Under the spindle housing of a wafer pre-aligner hangs a NEMA 23 motor of 0.75 kg with 0.5 N m of peak torque, and this part joins the two in line. With the motor's face as height 0 and the spindle's axis as centre, the motor has a pilot of 38.1 mm and screws on a 47.14 mm square; the housing's lower face is at 56 mm, with a spigot of 33.95 mm, 4 mm long, and M4 threads at x ±11, y ±20.5. Between them turns a bellows coupling 25 mm across, from height 10 to 42, whose clamp screws at 14 and 38 are tightened from the y side, and a vacuum manifold is held against a face at x 30 by M3 screws at y ±18, height 34, reaching 9 mm in. An upright stands at x -41; 400 a year.

Shaft alignment and access to the coupling shape this part. I mill it from a block of 6061, 60 x 60 x 56 mm, and anodise it.

Each end has a bore that centres its neighbour: 34 mm for the housing's spigot and 38.15 for the motor's pilot. Both fits have 0.05 mm of play, and the bellows coupling takes up what offset remains.

A window of 40 x 40 mm goes right through along y. It opens heights 8 to 48, so both clamp screws can be reached, and leaves 7.5 mm beside the coupling. What remains is a web of 8 mm at each end and two walls of 10 mm.

The motor's M4 threads run 10 mm up into those walls. The torque is easy for them: 0.5 / 0.033 = 15 N, shared by four screws. The manifold's M3 threads go through one wall.

The housing's screws sit under the upper web. Their 4.5 mm holes are repeated in the lower web, so that a key reaches them from below.

The model, in build123d:

```python
"""Motor mount. The motor's face is z = 0."""

from build123d import *

UP, DOWN = (Align.CENTER, Align.CENTER, Align.MIN), (Align.CENTER, Align.CENTER, Align.MAX)
PX = (1, 0, 0)
NZ = (0, 0, -1)
PITCH = {2.5: 0.45, 3: 0.5, 4: 0.7, 5: 0.8}
CLEAR = {2.5: 2.9, 3: 3.4, 4: 4.5}
TAP_DEPTH = {2.5: 6.5, 3: 8, 4: 10, 5: 6}
LEAD_IN = 0.5
PILOT_PLAY = 0.05  # comes off a made spigot, and goes on the seat of a bought one
LOWER_Z = -39
SPINDLE_END_Z = -64
HOUSING_SPIGOT = 34
COUPLING_L = 32
COUPLING_HUB = 11
MOTOR_SCREWS = 47.14
MOTOR_PILOT = 38.1
MOTOR_SHAFT_L = 21
COUPLING_Z = SPINDLE_END_Z + COUPLING_HUB - COUPLING_L
MOTOR_Z = COUPLING_Z + COUPLING_HUB - MOTOR_SHAFT_L
MOUNT_SQ, MOUNT_BEVEL, MOUNT_WEB, MOUNT_WINDOW, MOUNT_WINDOW_R, MOUNT_SCREWS = 60, 2, 8, 40, 5.5, (22, 41)
MOUNT_H, MOTOR_SEAT = LOWER_Z - MOTOR_Z, MOTOR_PILOT + PILOT_PLAY
MANIFOLD_H = 40
MANIFOLD_SCREWS = [(-18, 14), (18, 14)]  # y, z


def corners(pitches, x=0, y=0):
    """The four corners of a rectangular pattern about x, y."""
    return [(x + i * pitches[0] / 2, y + j * pitches[1] / 2) for j in (-1, 1) for i in (-1, 1)]


def facing(point, way):
    """A place whose z axis points the given way."""
    return Plane(origin=point, z_dir=way).location


def bore(d, depth):
    Cylinder(d / 2, depth, align=DOWN, mode=Mode.SUBTRACT)


def seat(d, depth):
    """A bore with a lead-in."""
    bore(d, depth)
    Cone(d / 2, d / 2 + LEAD_IN, LEAD_IN, align=DOWN, mode=Mode.SUBTRACT)


def tap(d, depth=None):
    """A blind thread, drilled three pitches deeper."""
    depth = depth or TAP_DEPTH[d]
    bore(d, depth)
    bore(d - PITCH[d], depth + 3 * PITCH[d])


with BuildPart() as mount:
    Box(MOUNT_SQ, MOUNT_SQ, MOUNT_H, align=UP)
    chamfer(mount.edges().filter_by(Axis.Z), MOUNT_BEVEL)
    with BuildSketch(Plane.XZ):  # the window to the coupling's clamp screws
        with Locations((0, MOUNT_H / 2)):
            RectangleRounded(MOUNT_WINDOW, MOUNT_H - 2 * MOUNT_WEB, MOUNT_WINDOW_R)
    extrude(amount=MOUNT_SQ, both=True, mode=Mode.SUBTRACT)
    with Locations((0, 0, MOUNT_H)):
        seat(HOUSING_SPIGOT, MOUNT_H / 2)
        with Locations(*corners(MOUNT_SCREWS)):
            bore(CLEAR[4], MOUNT_H)  # the lower web's holes pass the key
    with Locations(facing((0, 0, 0), NZ)):
        seat(MOTOR_SEAT, MOUNT_H / 2)
        with GridLocations(MOTOR_SCREWS, MOTOR_SCREWS, 2, 2):
            tap(4)
    with Locations(*[facing((MOUNT_SQ / 2, y, MANIFOLD_H / 2 + z), PX) for y, z in MANIFOLD_SCREWS]):
        bore(3, MOUNT_SQ / 4)  # M3

result = mount.part
```
